A steel pinion in a small servo needs a bearing surface between its 3.0 mm bore and a fixed, hardened 1.99 mm pin. The pinion and the wheel pressed on it are together 8.4 mm long, measured from the pinion's lower end, with 0.05 mm free below that end and 0.2 mm above the wheel. At stall the two gear meshes push the same way, with tangential forces of 180 N and 81 N; in steady work it is a third of that at up to 175 rpm, in grease. Pressing the wheel on can close the bore. Yearly need: 50,000.

At this load, steel running on a steel pin would risk seizing when the grease thins, so the bush is phosphor bronze, turned from rod.

It is as long as pinion and wheel together, 8.4 mm, which spreads the load: (180 + 81) / (2.03 x 8.4) = 15 MPa at stall and about 5 MPa in steady work. The outside is 3.015 mm, a press fit of 0.015 mm in the pinion.

The bush is turned with a 2.0 mm bore, which leaves metal for the reamer; the program shows the finished bore. The bore is reamed to 2.03 mm only after pinion and wheel have been pressed together, so the pressing cannot spoil the 0.04 mm of play on the pin. Small chamfers at both ends ease the bush into the pinion and the pin into the bush.

The part in OpenSCAD (millimetres):

```openscad
// Pinion bush, its bore as reamed after pressing; it is turned with a bore of 2.0.

$fn = 96;

TOOTH_CHAMFER = 0.1;
THIRD_FACE = 3;
THIRD_PINION_L = 5.4;
RUNNING_BORE = 2.03;
// the steel third pinion runs on a bronze bush
BUSH_SEAT_D = 3;
BUSH_PRESS = 0.015;

outside = BUSH_SEAT_D + BUSH_PRESS;
bore = RUNNING_BORE;
length = THIRD_PINION_L + THIRD_FACE;
lead = TOOTH_CHAMFER;

c = TOOTH_CHAMFER;

// A turned piece, from its outline as (diameter, z), revolved about z.
module turned(points) {
    rotate_extrude()
        polygon([for (p = points) [p[0] / 2, p[1]]]);
}

turned([
    [bore, lead],
    [bore + 2 * lead, 0],
    [outside - 2 * c, 0],
    [outside, c],
    [outside, length - c],
    [outside - 2 * c, length],
    [bore + 2 * c, length],
    [bore, length - c]
]);
```
